Top of a ball launcher's base: it gathers falling balls, leads them to a feed rotor, and hangs the base from a tube.

- Datum: tube's axis, ground z 0, front toward -y.
- Tube: 50.8 outside, lower end z 91, M2.5 threads on ±x at z 114. Balls up to 40.6 mm pass up it from a channel that ends at z 87.5.
- Rotor: axis (34, 79), in a well 111 across whose rim is at z 73. Balls leave it at x 0, tops at z 70, and must not be hit by others from above. Two springs turn with it at z 79 to 85, out to 48 from its axis, and stir the balls above it.
- Lower body: flange at z 96, edges x ±113, y -62 and 143; holes for 2.9 mm screws at (±110; -42, 40, 122). Four ribs on its rear wall, up to 2.8 wide at x ±62.3 and ±69.7, rise to z 96 and carry a plate whose front face is at y 146.
- 15-pole socket: (64, -22), face z 103, screws 33.3 apart in y.
- Cloth strips on both sides: z 100, four 2.2 mm screws each, 48 apart about y 40.5.
- Load on the tube joint: 100 N down and 13 N m, rear downward.
- Yearly need: 1,000.

Balls must roll to the rotor unaided, so the floor is a shallow cone about the rotor's axis. It falls 4.6° and steepens at the well. A 2.5 mm roof at z 73.3 covers the place where balls leave the rotor and keeps the others off them.

The floor carries no 15-pole socket. At the brief's place, (64, -22), a pad for it would leave only 24 mm to the tube's socket and 26 mm to the right rim, and 40 mm balls would lodge in both gaps. Even without a pad, the 15 mm thick plug would leave less than 30 mm on each side, so no shape of floor cures it there. This part therefore has neither pad nor holes for it, and all 72 mm between the tube's socket and the rim are free.

The lower body's designer is asked to take the 15-pole socket in the right wall, lengthwise along y and centred at y -32, z 52: an opening of 27.4 by 11.2 mm and two 3.2 mm holes 33.3 apart. This departs from the place that the brief gives, so the lead engineer has to agree to it before either part is made.

The tube joint takes the load. Its socket is 37 mm deep, so 13 N m becomes a couple of about 520 N over 25 mm. That presses the plastic with some 1.1 MPa at most, which ABS bears easily. The 100 N hangs on the two screws, not on the shoulder: 50 N on 2.5 by 2.9 mm of wall is 6.9 MPa, which ABS bears too. Two gussets tie the socket to the front rim. The tube stands on a shoulder with a 42.4 mm bore for the balls, and flats on the socket seat the two screws' heads.

The rim overlaps the lower body by 3 mm and hides the joint, save for 152 mm at the rear, where it is cut away for the ribs. Inside it are bosses for the six screws from below and pads for the cloth strips' screws.

It is one ABS moulding with walls of about 2.5 mm. The sideways screw holes are drilled in a jig, which saves slides.

CAD program (FreeCAD, mm):

```python
"""Upper body."""

import math

import FreeCAD as App
import Part
from FreeCAD import Vector

X = Vector(1, 0, 0)
Z = Vector(0, 0, 1)
SIDES = (1, -1)  # right, left


def sin(degrees):
    return math.sin(math.radians(degrees))


def cos(degrees):
    return math.cos(math.radians(degrees))


def tan(degrees):
    return math.tan(math.radians(degrees))


WALL, DRAFT = 2.5, 1
BASE_HALF, BASE_FRONT, BASE_REAR, BASE_TOP = 106.5, -62, 143, 96
BASE_Y = (BASE_FRONT + BASE_REAR) / 2
FLANGE_HALF, RIM_SCREW_X, RIM_SCREW_YS = 113, 110, (-42, 40, 122)
RIM_HALF, RIM_LOW, RIM_TOP, HOPPER_HALF = 115.7, 93, 106, 101
RIM_LAP = RIM_HALF - FLANGE_HALF
CLOTH_CLAMP_Z = 100
CLOTH_CLAMP_PITCH = 48
CLOTH_CLAMP_HOLES = [(k - 1.5) * CLOTH_CLAMP_PITCH for k in range(4)]
COVER_T = 1.5
SOCKET_RIB_X = 14
BALL_WAY = 43  # passage for a 40+ ball
POCKET_R = 34
ROTOR_X, ROTOR_Y = POCKET_R, 79
WELL_R, WELL_TOP = POCKET_R + BALL_WAY / 2, 73
ROTOR = Vector(ROTOR_X, ROTOR_Y, 0)
FUNNEL = [(WELL_R, 76), (63, 92), (200, 103)]  # radius from the rotor's axis, height
LOWER_TUBE_D = 50.8
LOWER_TUBE_LOW = 91
SOCKET_R, SOCKET_TOP, SOCKET_SCREW_Z, PAD_R, SEAT_R = LOWER_TUBE_D / 2 + 0.18, 128, 114, 28.9, 28.7
NET_PLATE_Y = 146


def block(x0, x1, y0, y1, z0, z1):
    return Part.makeBox(x1 - x0, y1 - y0, z1 - z0, Vector(x0, y0, z0))


def face(points):
    return Part.Face(Part.makePolygon([*points, points[0]]))


def turned(*profile):
    """Revolves an outline of (radius, height) about z."""
    return face([Vector(0, r, z) for r, z in profile]).revolve(Vector(), Z, 360)


def outline(z, x0, x1, y0, y1, radius=0.0):
    """A rectangle at height z, with rounded corners if it has a radius."""
    if not radius:
        points = [Vector(x0, y0, z), Vector(x1, y0, z), Vector(x1, y1, z), Vector(x0, y1, z)]
        return Part.makePolygon([*points, points[0]])
    centres = [(x1 - radius, y1 - radius), (x0 + radius, y1 - radius), (x0 + radius, y0 + radius), (x1 - radius, y0 + radius)]
    arcs = [Part.makeCircle(radius, Vector(x, y, z), Z, 90 * i, 90 * i + 90) for i, (x, y) in enumerate(centres)]
    edges = []
    for i, arc in enumerate(arcs):
        following = arcs[(i + 1) % 4]
        edges += [arc, Part.makeLine(arc.valueAt(arc.LastParameter), following.valueAt(following.FirstParameter))]
    return Part.Wire(edges)


def drafted(x0, x1, y0, y1, root, tip, draft=DRAFT, radius=0.0):
    """A block that has these sizes at height root and narrows toward height tip."""
    inset = abs(tip - root) * tan(draft)
    return Part.makeLoft([outline(z, x0 + k, x1 - k, y0 + k, y1 - k, radius and radius - k)
                          for z, k in ((root, 0), (tip, inset))], True, True)


def peg(x, y, r, root, tip, draft=DRAFT, seam=0):
    """A round boss or pocket of radius r at height root that narrows toward height tip; its seam edge lies at the angle seam."""
    small = r - abs(tip - root) * tan(draft)
    low, high = (r, small) if tip > root else (small, r)
    base = Vector(x, y, min(root, tip))
    return Part.makeCone(low, high, abs(tip - root), base).rotated(base, Z, seam)


def hopper(wall):
    """The room that the balls lie in or, with wall, the outside of its shell"""
    (r0, z0), (r1, z1), (r2, z2) = FUNNEL
    neck = WELL_TOP + 0.3
    if wall:
        funnel = turned((0, neck), (r0 + wall / 2, neck), (r1 + 2, z1 - wall), (r2, z2 - wall), (r2, RIM_TOP), (0, RIM_TOP))
    else:
        funnel = turned((0, neck), (r0 - 0.1, neck), *FUNNEL, (r2, RIM_TOP), (0, RIM_TOP))
    inset = BASE_HALF - HOPPER_HALF - wall
    room = drafted(-HOPPER_HALF - wall, HOPPER_HALF + wall, BASE_FRONT + COVER_T + inset, BASE_REAR - inset, RIM_TOP, WELL_TOP, radius=8 + wall)
    return room.common(funnel.translated(ROTOR))


def rim_block(wall=0.0):
    return drafted(-RIM_HALF + wall, RIM_HALF - wall, BASE_FRONT - RIM_LAP + wall, BASE_REAR + RIM_LAP - wall, RIM_LOW, RIM_TOP - wall, DRAFT, 4 - wall)


def screw_seat(angle, z, low, top):
    """A flat on a tube's socket, for a screw at height z."""
    seat = Part.makeLoft([outline(h, 26, SEAT_R + (z - 2.5 - h) * tan(0.6), -w, w) for h, w in ((low, 4.6), (top, 4.2))], True, True)
    return seat.rotated(Vector(), Z, angle)


shoulder = LOWER_TUBE_LOW - WALL

# what stands on the hopper's floor
inserts = peg(0, 0, PAD_R, WELL_TOP, SOCKET_TOP, 0.6, seam=90)
for x in (SOCKET_RIB_X, -SOCKET_RIB_X):  # ribs that tie the tube's socket to the rim
    rib = Part.makeLoft([outline(z, x - w, x + w, y, -22)
                         for z, w, y in ((90, 1.3, BASE_FRONT + 5.5), (RIM_TOP - 0.5, 1.1, BASE_FRONT + 5.5), (SOCKET_TOP - 4, 0.85, -26))], True, True)
    inserts = inserts.fuse(rib)
inserts = inserts.common(hopper(WALL - 1).fuse(block(-99, 99, BASE_FRONT, 50, RIM_TOP - 1, SOCKET_TOP)))

body = rim_block().cut(rim_block(WALL - 0.1))
notch = face([Vector(x, NET_PLATE_Y, z) for x, z in ((76, RIM_LOW), (75, BASE_TOP), (-75, BASE_TOP), (-76, RIM_LOW))])
body = body.cut(notch.extrude(Vector(0, BASE_REAR - NET_PLATE_Y, 0)))  # clears the ribs on the lower body's rear wall
body = body.fuse(hopper(WALL)).removeSplitter()
body = body.cut(hopper(0))
body = body.fuse(inserts)
body = body.fuse(peg(0, 0, PAD_R - 0.6, 96, shoulder, 2, seam=90))
for a in (0, 180):
    body = body.fuse(screw_seat(a, SOCKET_SCREW_Z, 93, SOCKET_TOP - 6))

# roof over the place where the balls leave the rotor
roof_z = WELL_TOP + 0.3
roof = face([Vector(x, y, roof_z) for x, y in ((-30, 0), (BALL_WAY / 2, 0), (BALL_WAY / 2, ROTOR_Y), (-30, ROTOR_Y + 18))]).extrude(Z * WALL)
roof = roof.common(Part.makeCylinder(WELL_R + 1, WALL, Vector(ROTOR_X, ROTOR_Y, roof_z)))
body = body.fuse(roof).removeSplitter()

body = body.cut(peg(0, 0, PAD_R - WALL + 0.1, WELL_TOP, shoulder, 1))
body = body.cut(turned((0, 84), (BALL_WAY / 2 - 0.3, 84), (BALL_WAY / 2 - 0.3, LOWER_TUBE_LOW), (SOCKET_R, LOWER_TUBE_LOW),
                       (SOCKET_R + 0.35, SOCKET_TOP - 0.8), (SOCKET_R + 1, SOCKET_TOP), (0, SOCKET_TOP)))

for s in SIDES:
    for y in RIM_SCREW_YS:
        body = body.fuse(peg(s * (RIM_SCREW_X + 0.3), y, 3.4, RIM_TOP - 2, BASE_TOP, seam=0 if s > 0 else 180))
        body = body.cut(peg(s * RIM_SCREW_X, y, 1.19, BASE_TOP, RIM_TOP - 2, 0.6))
    for u in CLOTH_CLAMP_HOLES:  # pads for the cloth clamps' screws
        body = body.fuse(drafted(*sorted((s * (RIM_HALF - 5.5), s * (RIM_HALF - 1))), BASE_Y + u - 2.4, BASE_Y + u + 2.4, RIM_TOP - 2, BASE_TOP + 0.5))

# holes that are drilled after moulding
for s in SIDES:
    body = body.cut(Part.makeCylinder(2.9 / 2, 6, Vector(s * SEAT_R, 0, SOCKET_SCREW_Z), X * -s))
    out = Vector(s * cos(DRAFT), 0, sin(DRAFT))
    for u in CLOTH_CLAMP_HOLES:
        start = Vector(s * (RIM_HALF - (CLOTH_CLAMP_Z - RIM_LOW) * tan(DRAFT)), BASE_Y + u, CLOTH_CLAMP_Z)
        body = body.cut(Part.makeCylinder(1.7 / 2, 7 + 1, start + out, out * -1))  # starts 1 mm outside the rim

result = body.removeSplitter()
Part.show(result)
```
